- Function: lets the jaws of a welding gun float against a spring, and stops them at the end of the float.
- Datum: the axis of the pivot shaft. The shaft ends in a hexagon, 27 mm across flats and 14 mm long, with a nut and washer outside it.
- A fixed 14 mm post stands at (−56, −21). The lever may turn 1.9° each way from the middle before it touches.
- A 20 mm die spring at x = −50 pushes up on the lever from y = −34, with up to 2.3 kN.
- Stop load: about 125 N m each time the gun opens fully, and up to 510 N m in a rare overrun.
- Spatter and moisture.
- Needed: 600 a year.

Everything acts in one plane, so the lever is a flat plate: 15 mm C45, laser-cut, with hexagon and eye finished to size. Zinc plating keeps rust off. The plate is 1 mm thicker than the hexagon is long, so the nut clamps the plate and not the shaft.

The eye sets the float. The post is 59.8 mm from the axis, and 1.9° there is 2 mm, so a 14 mm post needs an 18 mm eye.

The lower edge is straight at y = −34 from the eye to beyond the shaft, and the 20 mm spring bears on 16 × 15 mm of it. From the 13 mm radius round the eye the outline widens to 43 mm round the shaft, where the hexagon takes the torque.

The thinnest place is the 4 mm wall round the eye. It sees 125 / 0.0598 = 2.1 kN at each full opening. The overrun's 8.5 kN has to be proved by test.

The model, in CadQuery:

```python
"""Equaliser lever."""

import math
import cadquery as cq

ROCKER_T = 15
ROCKER_HEX = 27
ROCKER_SOLE = -34
ROCKER_EYE_AT = (-56, -21)
ROCKER_EYE_D = 18
ROCKER = [(0, 0, 43), (*ROCKER_EYE_AT, 13), (25, ROCKER_SOLE + 10, 10)]


def outline(circles):
    """A closed wire that runs anticlockwise round circles (x, y, radius), joined by their tangents; a negative radius is a hollow."""
    normals = []
    for (x0, y0, r0), (x1, y1, r1) in zip(circles, circles[1:] + circles[:1]):
        normals.append(math.atan2(y1 - y0, x1 - x0) - math.acos((r0 - r1) / math.hypot(x1 - x0, y1 - y0)))

    def on(circle, angle):
        return circle[0] + circle[2] * math.cos(angle), circle[1] + circle[2] * math.sin(angle)

    sketch = cq.Workplane("XY").moveTo(*on(circles[0], normals[-1]))
    for k, circle in enumerate(circles):
        turn = math.copysign(1, circle[2])
        sweep = turn * (turn * (normals[k] - normals[k - 1]) % math.tau)
        sketch = sketch.threePointArc(
            on(circle, normals[k - 1] + sweep / 2), on(circle, normals[k])
        ).lineTo(*on(circles[(k + 1) % len(circles)], normals[k]))
    return sketch.close()


rocker = (
    outline(ROCKER)
    .moveTo(0, 0)
    .polygon(6, ROCKER_HEX / math.cos(math.pi / 6))
    .moveTo(*ROCKER_EYE_AT)
    .circle(ROCKER_EYE_D / 2)
    .extrude(ROCKER_T)
)

result = rocker
```
